A drone's motor plate is screwed onto four hollow plastic towers in each pod, from below. Glass-filled nylon creeps under a screw, so each joint needs an insert that takes the clamping force.

- Tower top: 2 mm thick, with a 5.5 mm hole.
- Below it is a well, 7.3 across at its upper end and wider further down; the insert comes in this way.
- Above it lies the aluminium motor plate, flat on the tower.
- Screw: M3, its 5.5 mm head below, tightened to 0.9 N m, which clamps with about 1,500 N.
- Thrust pulls the plate up with 19 N at each tower.
- The insert must stay in the tower while the motor is off.
- 4,800 a year, in rain.

Even round a plain 3.4 mm hole, 1,500 N under a bare screw head would press the nylon at about 100 MPa, and the joint would go slack. A small flanged bush, turned from 6061-T6 bar and parted off complete, carries the force instead.

The shank is 2 long, the same as the tower's top, so it reaches the motor plate and the screw clamps metal on metal. With its edge broken by 0.3, the end face still has 10 mm², which gives 147 MPa, well below yield.

The shank is 5.55 across, so 0.05 of press holds it in the tower during service. The flange, 7 x 1, fits the well with 0.15 all round. It takes the screw head and passes the thrust to the tower from below: 19 N on 14 mm² is little over 1 MPa. The bore is 3.4, free for M3.

The part in CadQuery (millimetres):

```python
"""Compression limiter."""

import cadquery as cq

EDGE_BREAK = 0.3
TOWER_TOP_T = 2
LIMITER_D, LIMITER_PRESS, LIMITER_BORE, LIMITER_FLANGE_D, LIMITER_FLANGE_T = 5.5, 0.05, 3.4, 7, 1

LIMITER_R = (LIMITER_D + LIMITER_PRESS) / 2
LIMITER_SHANK = [(LIMITER_R - EDGE_BREAK, 0), (LIMITER_R, -EDGE_BREAK), (LIMITER_R, -TOWER_TOP_T)]

foot, bore, flange = -TOWER_TOP_T - LIMITER_FLANGE_T, LIMITER_BORE / 2, LIMITER_FLANGE_D / 2
limiter = (
    cq.Workplane("XZ")
    .polyline([(bore, foot), (bore, 0), *LIMITER_SHANK, (flange, -TOWER_TOP_T), (flange, foot)])
    .close()
    .revolve(360, (0, 0, 0), (0, 1, 0))
)

result = limiter
```
